In each truck of a child's skateboard, the steering arm ends in a 10 mm ball, with a 5 mm hole in its tip, that needs a quiet, slightly yielding seat. The seat sits in a rigid plastic socket 15.5 mm across at its rim and 10 mm deep, narrowing by 1° a side to a foot radius of 4 mm. Measured from the ball's centre, the rim is 3 mm toward the arm and the floor 7 mm away from it.

The arm leaves the ball at 10 mm across, widens by 1° a side, and stands up to 17° off the socket's axis as the rider leans. The ball presses on the floor with up to 340 N. Dust and some damp get in. A year's production takes 200,000.

The seat must cushion the ball, let the arm tilt, and stay put without a fastener. Thermoplastic polyurethane does all three, injection moulded with its parting at the rim.

The outside is 15.9 mm across at the rim, 0.4 mm more than the socket, so it holds by its own squeeze; the ball then keeps it down. It follows the socket's 1° taper, which also frees it from the mould.

The bowl is moulded 10.3 mm across, 0.3 mm more than the ball. In the socket the 0.4 mm of squeeze closes it by about as much, so the ball has no play but a light nip of some 0.1 mm, which keeps it quiet. Above it the wall flares at 19°, more than the 17° of tilt plus the arm's 1° taper. That leaves 0.2 mm a side at the rim of the loose cup, which the squeeze also takes up, so at full tilt the arm just touches the soft wall, and the wall gives. Under the ball lies a 2 mm floor. At 340 N the pressure, with the hole taken off, is 340 / 58.9 = 5.8 MPa, high for a soft plastic, but the socket shuts the cup in so that it cannot spread far.

CAD program (FreeCAD, mm):

```python
"""Pivot cup. A flared bowl in which the hanger's ball end swings. It is tight in its socket, and the ball holds it down."""

from math import cos, radians, sin, tan
import FreeCAD as App
import Part
from FreeCAD import Vector

DRAFT = 1
BALL_D = 10
BALL_PLAY = 0.3
CUP_D, CUP_TOP, CUP_FLOOR, CUP_R, CUP_FLARE = 15.9, 3, -7, 4, 19


def slope(angle):
    return tan(radians(angle))


def corner_arc(before, corner, after, radius):
    """The arc that rounds a corner between two straight lines."""
    a = (before - corner).normalize()
    b = (after - corner).normalize()
    middle = (a + b).normalize()
    half = a.getAngle(b) / 2
    reach = radius / tan(half)
    return Part.Arc(
        corner + a * reach,
        corner + middle * (radius / sin(half) - radius),
        corner + b * reach,
    )


bowl, floor = (BALL_D + BALL_PLAY) / 2, -BALL_D / 2
flank = lambda z: bowl / cos(radians(CUP_FLARE)) + (z - floor - bowl) * slope(CUP_FLARE)

outer_corner = Vector(CUP_D / 2 - (CUP_TOP - CUP_FLOOR) * slope(DRAFT), 0, CUP_FLOOR)
bowl_corner = Vector(flank(floor), 0, floor)

bottom_centre = Vector(0, 0, CUP_FLOOR)
outer_rim = Vector(CUP_D / 2, 0, CUP_TOP)
inner_rim = Vector(flank(CUP_TOP), 0, CUP_TOP)
floor_centre = Vector(0, 0, floor)

outer_arc = corner_arc(bottom_centre, outer_corner, outer_rim, CUP_R)
bowl_arc = corner_arc(inner_rim, bowl_corner, floor_centre, bowl - 0.1)

section = Part.Face(Part.Wire([
    Part.LineSegment(bottom_centre, outer_arc.StartPoint).toShape(),
    outer_arc.toShape(),
    Part.LineSegment(outer_arc.EndPoint, outer_rim).toShape(),
    Part.LineSegment(outer_rim, inner_rim).toShape(),
    Part.LineSegment(inner_rim, bowl_arc.StartPoint).toShape(),
    bowl_arc.toShape(),
    Part.LineSegment(bowl_arc.EndPoint, floor_centre).toShape(),
    Part.LineSegment(floor_centre, bottom_centre).toShape(),
]))

result = section.revolve(Vector(0, 0, 0), Vector(0, 0, 1), 360)
Part.show(result)
```
